We need the piece that closes the magnetic path under the two coils of a hand-held vibrator. It lies on a flat brass seat and is clamped there by the two M4 screws that come up through the base into the cores. The core axes are 20.5 mm apart, and each core foot is 8.9 mm across with about 50 mm² of iron.

Take the midpoint between the cores as datum. The seat's flat runs from 8 mm on the arm side, where a fillet starts, to 9 mm on the open side. Lengthwise, a tube hole's edge lies 21.2 mm ahead and a pillar's side 23.3 mm behind. Every millimetre of height here raises the whole machine. It sees hand sweat and wiping. 300 a year.

It has to carry the flux of both cores, so it is mild steel, and as wide as the seat lets it be when centred on the cores: 16 mm, which just meets the start of the fillet. At 2 mm thick that gives 32 mm², less than a core foot. I accept the bottleneck to keep the stack low.

The length is 37.5 mm, 8.5 beyond each core axis, so both feet land wholly on steel and the ends stay clear of tube and pillar. Two 4.3 mm clearance holes at 20.5 pitch take the screws; the threads are in the cores. A flat outline with plain holes suits laser cutting from sheet, with no tooling. Corners are rounded to 1 mm. The blank is tumbled and nickel plated against sweat.

The part in CadQuery (millimetres):

```python
"""Yoke."""

import cadquery as cq

CLEAR = {2.5: 2.7, 3: 3.2, 4: 4.3}
MAIN_M = 4
FRONT_X = -14.5
REAR_X = -35
YOKE_T, YOKE_END, YOKE_R = 2, 8.5, 1
YOKE_W = 16
COIL_PITCH = FRONT_X - REAR_X

result = (
    cq.Workplane("XY")
    .rect(COIL_PITCH + 2 * YOKE_END, YOKE_W)
    .extrude(YOKE_T)
    .edges("|Z")
    .fillet(YOKE_R)
    .faces(">Z")
    .workplane(origin=(0, 0, YOKE_T))
    .pushPoints([(-COIL_PITCH / 2, 0), (COIL_PITCH / 2, 0)])
    .hole(CLEAR[MAIN_M])
)
```
